Front half of a toy robot's head, 100,000 a year. Datum: the head's middle on the seam; x sideways, y back, z up.

- Rear half: same seam outline, 49.5 mm up, 44 down, flats at x = ±51. Its screw wells end at y = -16, at (±35, 25) and (±40, -20).
- Neck: oval 30 x 26 mm, gripped between z = -44.3 and -40.7.
- Ears: tongues 24.2 x 1.9 mm in the seam, each with a 12.2 x 1.56 window at x = ±44.5.
- Board: front at y = -16, screws at (±33, -9), (0, 28.5). Eye lamps at (±27.3, 6), 3 mm crest lamps at (±8, 38.5).
- Crest and boom: bosses of 4.4 mm at (±17.5, 37) and 5.6 at (31.5, -30.3), ending at y = -23.5. The boom also has a 2.4 mm peg at (24.3, -29.5).
- Button stem: 3.6 mm at (0, 35.8). The button's trunnions, 1.8 mm thick, lie on the crown at y = -3.5, z = 49.9, from x = ±12.5 to ±16.4.
- Microphone: 8.6 mm rubber sleeve at (0, -25.4). Infrared receiver: 5 x 7 x 3 at (0, 9.5).
- Visor: two tabs, 10 mm wide, at z = 19.7 and 1.8.
- Screws: thread-forming, 2.6 x 8 mm for rear half and board, 2.3 x 6 for crest and boom.
- Load: 110 N on top.

Nearly everything in the head mounts on this piece, so all its bosses, pockets and windows point along y. One injection mould then forms them in a single pull. ABS gives a tough white skin without paint.

The wall is 1.5 mm and thickens to 2 at the seam, where it carries a lip that locates the rear half. Half a ring grips the oval neck, which stops the head from turning.

The four head bosses are short, because the rear half's wells reach in to y = -16. They are cored toward the wall to avoid sinks. Wells from the front receive the bosses of crest and boom, whose screws come from inside and stay hidden.

A rib of 1.4 x 12 mm passes through each ear's window and locks it once the head is shut. Tubes round the eye windows keep each lamp's light to its own eye. The microphone listens through a slot in the mouth's floor, where it looks like part of the mouth.

The nose is cored from behind to y = -46.7, which leaves 1.5 mm. The teeth stand only 0.5 mm off the mouth's floor, to y = -38.5, which makes 2 with the wall. A solid nose and teeth out to y = -41.3 would be 3.8 and 4.8 mm thick on a wall of 1.5; they would sink in plain view and lengthen the moulding cycle.

CAD program (CadQuery, mm):

```python
"""Face shell."""

import math
import cadquery as cq

WALL = 2.0
DRAFT = 1.0
SLIGHT = 0.7
ROOT_R = 0.5
PLAY, LEAD_IN = 0.2, 0.4  # between mouldings, and the chamfer that leads one into another
SHELL_PILOT = 2.05
SHELL_BOSS = 5.0
SMALL_SCREW = 2.3
SMALL_BOSS = 4.4
WELL_WALL = 1.3
HEAD_W, HEAD_UP, HEAD_DOWN = 54.5, 49.5, 44  # from its middle
HEAD_DEPTH = 46  # each way from the seam
HEAD_FLAT = 51  # seats of the ears
HEAD_SCREWS = [(35, 25), (-35, 25), (40, -20), (-40, -20)]
HEAD_SEAT_Y, HEAD_CORED_Y = -16, -27.3  # the rear wells reach into the face, whose short bosses are cored to the wall
HEAD_WALL, HEAD_RIM, LIP_H, LIP_PLAY = 1.5, 2.0, 1.5, 0.06  # the wall thickens toward the seam, for its lip
NECK_X, NECK_Y = 15, 13  # half axes; oval, so that the head can't turn
NECK_SEAT = (-44.3, -40.7)  # the head's ring round the neck
EYE_X, EYE_Z, EYE_W, EYE_H = 27.3, 6, 9, 14
RECEIVER_Z, RECEIVER_WINDOW = 9.5, (6, 3.5)
RECEIVER_SIZE, RECEIVER_LENS, RECEIVER_Y = (5, 7, 3), 4.4, -43.6  # its lens stands in the window and sees 50 degrees to each side, 37 up and down
NOSE = [(9.5, -7.5), (8, -3), (5.3, -0.2)]
NOSE_CORED_Y = -46.7  # cored from behind, to a wall of 1.5
MOUTH = [(0, -28.3), (7, -27.6), (11.3, -24), (13.3, -18), (7, -19), (0, -19.2)]
MOUTH_FLOOR, TEETH_Y, TEETH_Z = -38, -38.5, -24  # the teeth are a low relief, as thick ones would sink
MIC_Z, MIC_HOLE = -25.4, (7, 2.2)
MIC_POCKET, MIC_POCKET_Y = 8.2, (-36.5, -31.5)
VISOR_TABS, VISOR_TAB_W = [(19.7, 1.8), (1.8, 2.2)], 10  # place and height of each
CREST_SCREWS = [(17.5, 37), (-17.5, 37)]
BUTTON_HINGE, TRUNNION_D, TRUNNION_X = (-3.5, 49.9), 1.8, (12.5, 16.4)  # the button's trunnions: (y, z) at the crown, diameter, and where they begin and end in x
BUTTON_STEM = 3.6
BUTTON_Z = 35.8
BUTTON_LIFT = 1.7
CREST_LAMP = (8, 38.5)
TRIM_SEAT_Y = -23.5  # where the bosses of crest and boom seat in the face
EAR_TONGUE = 24
EAR_TONGUE_T = 2.0
EAR_RIB = 1.2
EAR_BLADE, EAR_BLADE_X = (1.4, 12), 44.5  # a rib of the face that passes through the tongue
BOOM_SCREW, BOOM_PEG = (31.5, -30.3), (24.3, -29.5)
BOOM_BOSS = 5.6
BOARD_Y = -16
BOARD_SCREWS, BOARD_CORED_Y = [(33, -9), (-33, -9), (0, 28.5)], -36
EYE_LAMP_RISE = 4


def slope(degrees):
    return math.tan(math.radians(degrees))


def flipped(points):
    return [(-x, y) for x, y in reversed(points)]


def both(half):
    """A whole outline from its right half."""
    return [*half, *(p for p in flipped(half) if p[0])]


def shifted(points, dx, dy):
    return [(x + dx, y + dy) for x, y in points]


def oblong(width, height, x=0, y=0):
    return shifted(both([(width / 2, -height / 2), (width / 2, height / 2)]), x, y)


def grown(points, by):
    """The outline with each side moved outward."""
    corners = [cq.Vector(*p) for p in points]
    way = math.copysign(1, sum(a.cross(b).z for a, b in zip(corners, corners[1:] + corners[:1])))
    out = []
    for before, here, after in zip(corners[-1:] + corners, corners, corners[1:] + corners[:1]):
        m, n = (side.normalized().cross(cq.Vector(0, 0, way)) for side in (here - before, after - here))
        moved = here + (m + n) * (by / (1 + m.dot(n)))
        out.append((moved.x, moved.y))
    return out


def rounded(points, radius=0):
    """A closed wire; each corner takes the radius, or as much of it as its sides allow."""
    corners = [cq.Vector(*p) for p in points]
    if not radius:
        return cq.Wire.makePolygon(corners, close=True)
    arcs = []
    for before, here, after in zip(corners[-1:] + corners, corners, corners[1:] + corners[:1]):
        a, b = before - here, after - here
        half = a.getAngle(b) / 2
        leg = min(radius / math.tan(half), 0.46 * a.Length, 0.46 * b.Length)
        middle = (a.normalized() + b.normalized()).normalized() * (leg * (1 - math.sin(half)) / math.cos(half))
        arcs.append((here + a.normalized() * leg, here + middle, here + b.normalized() * leg))
    edges = []
    for arc, following in zip(arcs, arcs[1:] + arcs[:1]):
        edges += [cq.Edge.makeThreePointArc(*arc), cq.Edge.makeLine(arc[2], following[0])]
    return cq.Wire.assembleEdges(edges)


def placed(wire, offset, plane="XZ"):
    """A flat wire, laid on a plane at an offset along its normal."""
    return wire.moved(cq.Workplane(plane).workplane(offset=offset).plane.location)


def prism(points, start, end, radius=0, draft=DRAFT, plane="XY"):
    """The outline, true to size at start and narrowing by the draft toward end, both along the plane's normal."""
    inset = abs(end - start) * slope(draft)
    base = placed(rounded(points, radius), start, plane)
    if not draft:
        return cq.Solid.extrudeLinear(cq.Face.makeFromWires(base), cq.Workplane(plane).plane.zDir * (end - start))
    return cq.Solid.makeLoft([base, placed(rounded(grown(points, -inset), radius), end, plane)], True)


def along_y(points, start, end, radius=0, draft=DRAFT):
    """A prism of an (x, z) outline, from one y to another."""
    return prism(points, -start, -end, radius, draft, "XZ")


def post(at, start, end, d, draft=SLIGHT):
    """A round body along y at (x, z), of diameter d at start, that widens by the draft toward end."""
    length = abs(end - start)
    foot, way = cq.Vector(at[0], start, at[1]), cq.Vector(0, math.copysign(1, end - start), 0)
    if draft:
        return cq.Solid.makeCone(d / 2, d / 2 + length * slope(draft), length, foot, way)
    return cq.Solid.makeCylinder(d / 2, length, foot, way)


def pilot_y(at, start, depth, d):
    """A tapered hole for a thread-forming screw, of diameter d where the thread grips."""
    return post(at, start, start + depth, d + 0.07, -SLIGHT)


def oval(a, b, start, end):
    return cq.Workplane("XY", origin=(0, 0, start)).ellipse(a, b).extrude(end - start).val()


def within(skin, outline):
    """What the outline holds inside a skin: added to a piece, it is a relief with that skin as its top."""
    return outline.intersect(skin)


def group(bodies):
    """Several bodies on one stack."""
    return cq.Workplane("XY").newObject(list(bodies))


def arch(middle, across, out, fullness, lean=0.0, steps=10):
    """Half a superellipse from middle + across over middle + out to middle - across; both ends lean in by the slope lean, for draft."""
    middle, across, out = cq.Vector(*middle), cq.Vector(*across), cq.Vector(*out)
    tuck, points = min(lean * out.Length / across.Length, 0.3), []
    for k in range(steps + 1):
        c, s = math.cos(math.pi * k / steps), math.sin(math.pi * k / steps) * (k < steps)
        r = (abs(c) ** fullness + s ** fullness) ** (-1 / fullness)
        points.append(middle + across * (r * c * (1 - tuck * r * s)) + out * (r * s))
    ways = [(out - across * tuck) * (math.pi / steps), (out + across * tuck) * (-math.pi / steps)]
    return cq.Edge.makeSpline(points, tangents=ways, parameters=[float(k) for k in range(steps + 1)], scale=False)


def head_section(y, grow, depth=0.0):
    """The head's outline at a share of its depth."""
    wide, up, down = ((1 - depth ** power) ** (1 / power) * (1 - 0.03 * depth) for power in (2.5, 2.3, 3.6))
    across = ((HEAD_W + grow) * wide, 0, 0)
    return cq.Wire.assembleEdges([
        arch((0, y, 0), across, (0, 0, (HEAD_UP + grow) * up), 2 + 0.3 * wide, steps=8),
        arch((0, y, 0), across, (0, 0, -(HEAD_DOWN + grow) * down), 2 + 0.75 * wide, steps=8),
    ])


def dome(grow=0.0, past=0.0, rim=0.0):
    """The face's half of the head's skin, grown or shrunk. It begins past the seam if it is to cut, and rim draws it in further there."""
    sections = []
    for depth in (0, 0.17, 0.34, 0.5, 0.65, 0.78, 0.88, 0.95, 0.985, 0.998):
        y = -(HEAD_DEPTH + grow) * depth if depth else past
        drawn_in = rim * math.cos(math.pi / 2 * min(depth / 0.6, 1)) ** 2
        sections.append(head_section(y, grow - drawn_in, depth))
    return cq.Solid.makeLoft(sections)


def head_ring(outer, inner, start, end):
    ring = cq.Face.makeFromWires(head_section(start, outer), [head_section(start, inner)])
    return cq.Solid.extrudeLinear(ring, cq.Vector(0, end - start, 0))


def flats(x):
    """What lies outside x and -x, leaning in from the seam for draft."""
    plan = [(x + 3 * slope(DRAFT), 3), (70, 3), (70, -60), (x - 60 * slope(DRAFT), -60)]
    return [prism(points, -70, 70, draft=0) for points in (plan, flipped(plan))]


def skull(grow=0.0, past=0.0, rim=0.0):
    """The dome with the ears' flats."""
    return cq.Workplane(obj=dome(grow, past, rim)).cut(group(flats(HEAD_FLAT + grow - rim)))


def neck_ring():
    """The ring that grips the neck, with draft on its two faces."""
    low, high = NECK_SEAT
    outline = oblong(2 * NECK_X + 9, high - low, 0, (low + high) / 2)
    return [within(oval(NECK_X + 4, NECK_Y + 4, low - 1, high - 1.7), along_y(outline, 0, -20, draft=SLIGHT)),
            within(dome(-WALL / 2, 1), along_y(outline, 0, -30, draft=-SLIGHT))]


def head_notches():
    """Openings in the seam, for the neck and the ears' tongues."""
    tongues = [along_y(oblong(8, EAR_TONGUE + 2 * PLAY, x), 2, -EAR_TONGUE_T / 2, draft=0) for x in (HEAD_FLAT, -HEAD_FLAT)]
    return [oval(NECK_X + PLAY, NECK_Y + PLAY, NECK_SEAT[0] - 1, NECK_SEAT[1] + 2), *tongues]


def trim_wells(grow=0.0):
    """Wells in the face for the bosses of crest and boom."""
    return [post(at, TRIM_SEAT_Y + grow, -HEAD_DEPTH, d + 2 * (PLAY + grow)) for screws, d in ((CREST_SCREWS, SMALL_BOSS), ([BOOM_SCREW], BOOM_BOSS)) for at in screws]


def mouth(grow=0.0):
    return along_y(grown(both(MOUTH), grow), MOUTH_FLOOR + grow, -HEAD_DEPTH, 3, -DRAFT)


def ear_blade(way):
    """The end of the rib that passes through an ear's tongue, with its lead-in."""
    steps = ((-EAR_TONGUE_T, 0), (EAR_TONGUE_T / 2 + PLAY, -0.05), (EAR_TONGUE_T + PLAY, -LEAD_IN))
    return cq.Solid.makeLoft([placed(rounded(grown(oblong(*EAR_BLADE, way * EAR_BLADE_X), grow)), -y) for y, grow in steps], True)


def button_heel():
    """The rib on the crown that the button's trunnions lean on, and the pads under them."""
    (y, z), (inner, outer), r = BUTTON_HINGE, TRUNNION_X, TRUNNION_D / 2
    pads = [along_y(oblong(outer - inner - 0.4, 2, way * (inner + outer) / 2, z - r - 1.05), 0, y - r + 0.1, draft=SLIGHT) for way in (1, -1)]
    return [within(dome(BUTTON_LIFT + 1, 1), along_y(oblong(2 * outer - 0.1, 12, 0, z + 3), 0, y + r + 0.1, draft=SLIGHT)), *pads]


eyes, (wide, high, deep) = both([(EYE_X, EYE_Z)]), RECEIVER_SIZE
bosses = [post(at, y, -HEAD_DEPTH, SHELL_BOSS) for screws, y in ((HEAD_SCREWS, HEAD_SEAT_Y), (BOARD_SCREWS, BOARD_Y)) for at in screws]
tubes = [along_y(oblong(EYE_W + 3.2, EYE_H + 3.2, *at), BOARD_Y - EYE_LAMP_RISE, -HEAD_DEPTH, 4, -SLIGHT) for at in eyes]  # they keep each eye's light to its window

room = skull(-HEAD_WALL, 1, HEAD_RIM - HEAD_WALL).cut(group([*bosses, *tubes, mouth(MIC_POCKET_Y[0] - MOUTH_FLOOR)]))
# the roots of bosses, tubes and mouth: edges of the skin, less those at its seam, flats, middle and front
room = (
    room.faces()
    .filter(lambda f: f.BoundingBox().ymax > 0)
    .edges()
    .filter(lambda e: abs(e.Center().x) < 47 and -44.2 < e.Center().y < -16 and abs(e.Center().z) > 0.01)
    .fillet(ROOT_R)
)
room = room.cut(group(
    along_y(oblong(*size, way * x), -EAR_TONGUE_T / 2, -HEAD_DEPTH, draft=-SLIGHT)
    for size, x in ((EAR_BLADE, EAR_BLADE_X), ((6, EAR_RIB), EAR_BLADE_X + 3)) for way in (1, -1)
))
# the receiver's pocket, and the backs of the wells
room = room.cut(group([along_y(oblong(wide + 2.6, high + 1.3, 0, RECEIVER_Z + 0.65), RECEIVER_Y + deep, -HEAD_DEPTH, 0, -SLIGHT), *trim_wells(WELL_WALL)]))
room = room.cut(post((0, MIC_Z), MIC_POCKET_Y[1], -HEAD_DEPTH, MIC_POCKET + 2.6))

nose = cq.Solid.makeLoft([placed(rounded(grown(both(NOSE), -inset), 3), depth) for depth, inset in ((44.6, 0), (47.2, 0.5), (48.2, 1.7))], True)
lip = cq.Workplane(obj=head_ring(-HEAD_RIM / 2 - LIP_PLAY, LIP_PLAY - HEAD_RIM, -0.5, LIP_H)).cut(
    group([along_y(oblong(130, 50), -1, 3, draft=0), along_y(oblong(44, 20, 0, -HEAD_DOWN), -1, 3, draft=0)])
)
teeth = along_y(oblong(21, 12, 0, TEETH_Z + 6), MOUTH_FLOOR + 1, TEETH_Y, 2)

windows = [along_y(oblong(EYE_W, EYE_H, *at), -HEAD_DEPTH, BOARD_Y, 2.5, -SLIGHT) for at in eyes]
windows += [along_y(oblong(VISOR_TAB_W + PLAY, tab + PLAY, 0, z), -HEAD_DEPTH - 1, -40, draft=0) for z, tab in VISOR_TABS]
windows += [along_y(oblong(*RECEIVER_WINDOW, 0, RECEIVER_Z), -HEAD_DEPTH - 1, -40, draft=0), along_y(oblong(*MIC_HOLE, 0, MIC_Z), -40, -35, 0.8, 0)]
windows += [post(at, -38, -24, 4.5) for at in both([CREST_LAMP])]
windows += [along_y(oblong(wide + 0.1, high + 0.6, 0, RECEIVER_Z - 0.25), RECEIVER_Y, RECEIVER_Y + deep + 1, 0, -SLIGHT),
            post((0, RECEIVER_Z), RECEIVER_Y - 1.2, RECEIVER_Y + 0.2, RECEIVER_LENS - 1, 28)]

holes = [pilot_y(at, HEAD_SEAT_Y, HEAD_CORED_Y - HEAD_SEAT_Y, SHELL_PILOT) for at in HEAD_SCREWS]
holes += [pilot_y(at, BOARD_Y, BOARD_CORED_Y - BOARD_Y, SHELL_PILOT) for at in BOARD_SCREWS]
holes += [post(at, TRIM_SEAT_Y - 1, TRIM_SEAT_Y + 2, SMALL_SCREW + PLAY, 0) for at in (*CREST_SCREWS, BOOM_SCREW)]
holes += [post((0, BUTTON_Z - 0.7), -38, TRIM_SEAT_Y, BUTTON_STEM + 2.2), post((0, MIC_Z), *MIC_POCKET_Y, MIC_POCKET), post(BOOM_PEG, -44, -30, 2.6)]
holes += [along_y(grown(both(NOSE), -WALL), -43, NOSE_CORED_Y, 1)]  # the nose's core, open to the room

face = (
    skull()
    .union(nose)
    .union(group(button_heel()))
    .cut(room)
    .union(lip)
    .union(group([*neck_ring(), ear_blade(1), ear_blade(-1)]))
    .cut(group(head_notches()))
    .cut(group([mouth().cut(teeth), *trim_wells()]))
    .cut(group(windows))
    .cut(group(holes))
)

result = face
```
